We need a seat for the wave spring in the hand's wrist lock. The spring rubs on the lock's nut and keeps it from creeping when slack.

Take the top of the lid ring below as zero. Your part rests there, round a neck 35.14 mm across that stands 1.4 mm high; its last 0.3 mm tapers in. The neck is slotted, so it can't carry the spring itself. The spring is 34.1 by 36.3 mm, 0.2 mm thick, and at its lower side must touch only your part. The nut's face is at 3.2 mm when tight and comes down to 2.2 mm. The spring should be 1.5 to 1.9 mm high when the nut is tight.

The arm's socket, bore 36.5 mm, comes up round your part to 1.3 mm. Loads are a few newtons, indoors. 1,000 a year, and it must never come loose.

The part is a plain ring between a 35.14 mm neck and a 36.5 mm bore, so I turn it from 6061 tube in one chucking and anodise it. The load is too small to need steel.

The bore is 35.1 mm, a press of 0.04 mm on the neck. That holds it without screws or glue, and even on a rigid neck the hoop stress is only 0.04 / 35.1 × 69,000 = 79 MPa. The outside is turned to 36.4 mm. The press can stretch it by nearly 0.04 mm, to 36.44 mm, which still clears the socket by 0.03 mm all round and reaches past the spring's edge.

At 1.5 mm thick its top stands 0.1 mm above the neck, so the spring rests on the ring alone. The spring is then 1.7 mm high with the nut tight, and has 0.7 mm left when the nut is down.

The model, in FreeCAD:

```python
"""Thrust ring. The wave spring's seat. The top of the lid ring, the brief's zero, is at Z = 8.2 here."""

import FreeCAD as App
import Part
from FreeCAD import Vector

THRUST_RING = (36.4, 8.2, 9.7)
LID_BORE = 35.1

diameter, bottom, top = THRUST_RING
base = Vector(0, 0, bottom)

outside = Part.makeCylinder(diameter / 2, top - bottom, base)
bore = Part.makeCylinder(LID_BORE / 2, top - bottom, base)

result = outside.cut(bore)
Part.show(result)
```
